- Rear floor of a spraying truck; carries equipment and stiffens the frame.
- Datum: rear axle and midline; x forward, y left, mm.
- Ends at x -1070 and 1250, sides at y ±1300.
- Supports: rails 200 wide at y ±440; brackets 100 wide, from rails to sides, at x 0, 600, 1082; cross members 200 wide, between the rails, at x -965, -390, 500; outrigger beams 200 wide, outside the rails, at x -965; edge beams 50 wide at y ±1269, drilled to clear the side rails' bolts.
- M10 feet, x by y (centre): container 1030x900 (712,-635); reel 620x220 (20,675); boom rest 140x560 (-360,0); valve stand 376x260 and valve 150x200 (-432,-925); grease pump 70x170 (-1000,-650); fuel tank 470x1000 (905,680); junction box, hanging, 260x340 (860,-1020); hatch cover 260x620 (-90,0); side rails x -680, -100, 480, 1060, y ±1266.
- Hose ways, 130: (-432,-735), (110,-800), (300,1120), (-620,660).
- A water box below, x -255 to 85, y ±295, is serviced from above.
- Container: 1.5 t on three runners.

One S355 plate, 2,320 x 2,600 x 10, does the whole floor. In one piece it has no seam to leak slurry, and welded to rails and brackets it braces the frame.

The thickness comes from the bolts. Ten millimetres gives an M10 thread one diameter of hold, so all 44 holes are tapped and no one has to reach a nut under the deck. It is also enough for the load: a runner puts 500 kg on about 1 m, 5 N/mm. Outside the rails, the 500 mm between brackets then sees 94 MPa, as a simple span with only the runner's 100 mm working. Between the rails there is no cross member ahead of x 600, but the third runner stands 155 mm from one rail, and the plate, as a simple span of 680 mm across, sees 36 MPa.

Everything is laser cut in one setting, so the patterns stay true to each other; the threads follow. Three of them lie on or beside a weld below: the boom rest's at (-290,±280), on the edge of a cross member, and the fuel tank's at (1140,1180), 3 mm from a bracket. Those welds must stop 20 mm to either side of them.

The opening over the water box is 330 x 580 with 30 mm corner radii, which keep cracks from starting. It stops short of the hatch cover's bolts. The four hose ways are plain 130 mm holes, ready for rubber linings. At the brief's (110,-800), one of them would run 5 mm over the bracket at x 0 and break the line of its weld. Its centre is therefore at x 125, which leaves 10 mm between them; a hose that comes down at x 110 still passes, with its middle 50 mm from the edge. The lead engineer is asked to enter x 125 in the brief.

The model, in CadQuery:

```python
"""Rear deck."""

import cadquery as cq

DECK_T = 10
DECK_Y = 1300
REAR_X = -1070
HOOD_JOINT_X = 1235
TOTE_AT = (712, -635)
REEL_AT = (20, 675, 1930)
STAND_AT = (-432, -925)
REST_X = -325
REST_FOOT_X = REST_X - 35


def grid(across, along, u=0, v=0):
    """The four corners of a hole pattern about (u, v)."""
    return [(u + i * across / 2, v + j * along / 2) for i in (-1, 1) for j in (-1, 1)]


SIDE_RAIL_BOLTS = [-680, -100, 480, 1060]
RAIL_BOLT_IN = 34
SIDE_RAIL_FEET = [(x, s * (DECK_Y - RAIL_BOLT_IN)) for s in (-1, 1) for x in SIDE_RAIL_BOLTS]
TOTE_FEET, REEL_FEET, REST_FEET = grid(1030, 900, *TOTE_AT), grid(620, 220, *REEL_AT[:2]), grid(140, 560, REST_FOOT_X)
STAND_FEET, LEG_VALVE_FEET, GREASE_FEET = grid(376, 260, *STAND_AT), grid(150, 200, *STAND_AT), grid(70, 170, -1000, -650)
FUEL_FEET, JUNCTION_FEET = grid(470, 1000, 905, 680), grid(260, 340, 860, -1020)
WAY_D = 130
REAR_WAYS = [(STAND_AT[0], -735), (125, -800), (300, 1120), (-620, 660)]  # the second clears the bracket at x 0 by 10
HATCH_X, HATCH_Y = (-255, 75), 290  # over the water box
HATCH_BOLTS = grid(260, 2 * HATCH_Y + 40, sum(HATCH_X) / 2)

bolts = SIDE_RAIL_FEET + TOTE_FEET + REEL_FEET + REST_FEET + STAND_FEET + LEG_VALVE_FEET + GREASE_FEET + FUEL_FEET + JUNCTION_FEET + HATCH_BOLTS

hatch = (
    cq.Workplane("XY", origin=(sum(HATCH_X) / 2, 0, 0))
    .rect(HATCH_X[1] - HATCH_X[0], 2 * HATCH_Y)
    .extrude(DECK_T)
    .edges("|Z")
    .fillet(30)
)

result = (
    cq.Workplane("XY", origin=(REAR_X, 0, 0))
    .box(HOOD_JOINT_X + 15 - REAR_X, 2 * DECK_Y, DECK_T, centered=(False, True, False))
    .cut(hatch)
    .faces(">Z")
    .workplane(origin=(0, 0, DECK_T))
    .pushPoints(bolts)
    .hole(10)
    .pushPoints(REAR_WAYS)
    .hole(WAY_D)
)
```
